A small tracked robot has two upright plates on each side, 6.35 mm thick and 117.3 mm apart, with the road wheels between them. Design the piece that ties them and keeps them square.

Both plates have three slots in line, 5.16 mm high: one 52.4 mm long in the middle, and one 36.4 mm long centred 83 mm to each side of it. From the slots' centre line, the wheels rise to 4 mm below and round spacers, screwed to both plates, start 8 mm above. The body wall lies flat against the inner plate's far face; a rocker swings 1.2 mm outside the outer plate. Belt drums keep at least 131 mm from the middle at each end.

If the hose snags, one plate is pushed lengthwise against the other with 180 N. Water and grit fall through here. Quantity: 240 a year, two per robot.

Squareness comes from a flat plate that fits both rows of slots, so I cut it from 4.76 mm 6061-T6 with three tabs on each long edge. The tabs only slide into their slots; the screwed spacers keep the plates from parting. The body is 210 by 117.1 mm, which leaves 0.1 mm to each plate. The inner tabs stop 0.5 mm short of the body wall. The outer ones stand 0.8 mm proud, and the rocker still clears them by 0.4.

Two openings of 80 by 84 mm let water and grit through and halve the mass to about 170 g. They leave cross webs of 15, 20 and 15 mm. Under 180 N the middle web takes about 98 N: 98 × 42 / 317 = 13 MPa, so the openings cost nothing that matters. Their corners are rounded to 12 mm.

Laser cutting makes the whole part in one operation, with no bends or threads.

The part in build123d (millimetres):

```python
"""Deck. Its tabs lie in the slots of both plates and keep the frame square.
Z = 0 is its underside, 2.38 mm below the slots' centre line; the body wall lies toward -Y."""

from math import acos, sin, tan
from build123d import *

PLATE_5 = 4.76
PLATE_6 = 6.35
TUB_Y = 120
TRACK_Y, SIDE_Y = 185, 250
INNER_FACE, SIDE_FACE = TUB_Y + PLATE_6, SIDE_Y - PLATE_6
FRAME_GAP = SIDE_FACE - INNER_FACE
DECK_TABS = [(-83, 36), (0, 52), (83, 36)]


def outline(*corners):
    """A face through corners (u, v), or (u, v, radius) where they are rounded."""
    points, runs = [Vector(*c[:2]) for c in corners], []
    for k, (corner, p) in enumerate(zip(corners, points)):
        back, on = (points[k - 1] - p).normalized(), (points[(k + 1) % len(points)] - p).normalized()
        if len(corner) > 2 and corner[2]:
            half = acos(back.dot(on)) / 2
            reach = corner[2] / tan(half)
            runs.append((p + back * reach, p + (back + on).normalized() * (corner[2] / sin(half) - corner[2]), p + on * reach))
        else:
            runs.append((p,))
    edges = []
    for run, following in zip(runs, runs[1:] + runs[:1]):
        if len(run) == 3:
            edges.append(Edge.make_three_point_arc(*run))
        if (run[-1] - following[0]).length > 1e-6:
            edges.append(Edge.make_line(run[-1], following[0]))
    face = Face(Wire(edges))
    return face if face.normal_at().Z > 0 else -face


def rectangle(u0, u1, v0, v1, radius=0):
    return outline((u0, v0, radius), (u1, v0, radius), (u1, v1, radius), (u0, v1, radius))


end, half = DECK_TABS[-1][0] + DECK_TABS[-1][1] / 2 + 4, FRAME_GAP / 2 - 0.1
with BuildPart() as deck:
    with BuildSketch():
        Rectangle(2 * end, 2 * half)
        for x, width in DECK_TABS:
            add(rectangle(x - width / 2, x + width / 2, TUB_Y + 0.5 - TRACK_Y, SIDE_Y + 0.8 - TRACK_Y))
        with GridLocations(100, 0, 2, 1):
            RectangleRounded(80, 84, 12, mode=Mode.SUBTRACT)
    extrude(amount=PLATE_5)

result = deck.part
```
